In each of a target aircraft's two tow pylons, a shelf takes the pull of a tow line and must be held with its underside 80 mm above the top of the keel plate, by two posts 48 mm ahead of and behind the line. The line breaks at 2.75 kN and pulls straight down midway between them. An M6 screw runs down through shelf and post into the keel and clamps with up to 9 kN; the pylon is 46 mm wide inside, salt air gets in, and 80 posts are needed a year.

The post only has to keep a distance under compression, so it is a piece of 6061 tube, sawn square to 80 mm.

The line's worst pull is 2.75 / 2 = 1.4 kN a post, but the screw's clamping force of 9 kN is far larger and sets the section. A tube of 16 mm with a 4.5 mm wall has 163 mm². Clamping gives 9000 / 163 = 55 MPa and the line another 8 MPa, well inside what 6061-T6 bears. The thick wall also gives the ends a broad seat on shelf and keel.

The 7 mm bore leaves 0.5 mm round the screw, which keeps the post nearly centred without reaming. At 16 mm across, it leaves 15 mm on each side in the pylon.

The model, in OpenSCAD:

```openscad
// Shelf post.

$fn = 96;

SHELF_RISE = 80;
SHELF_TUBE = [16, 4.5];  // outside diameter, wall

eps = 0.01;

// A washer or a plain bush.
module sleeve(bore, outside, start, end) {
    translate([0, 0, start])
        difference() {
            cylinder(d = outside, h = end - start);
            translate([0, 0, -eps])
                cylinder(d = bore, h = end - start + 2 * eps);
        }
}

module shelf_post() {
    sleeve(SHELF_TUBE[0] - 2 * SHELF_TUBE[1], SHELF_TUBE[0], 0, SHELF_RISE);
}

shelf_post();
```
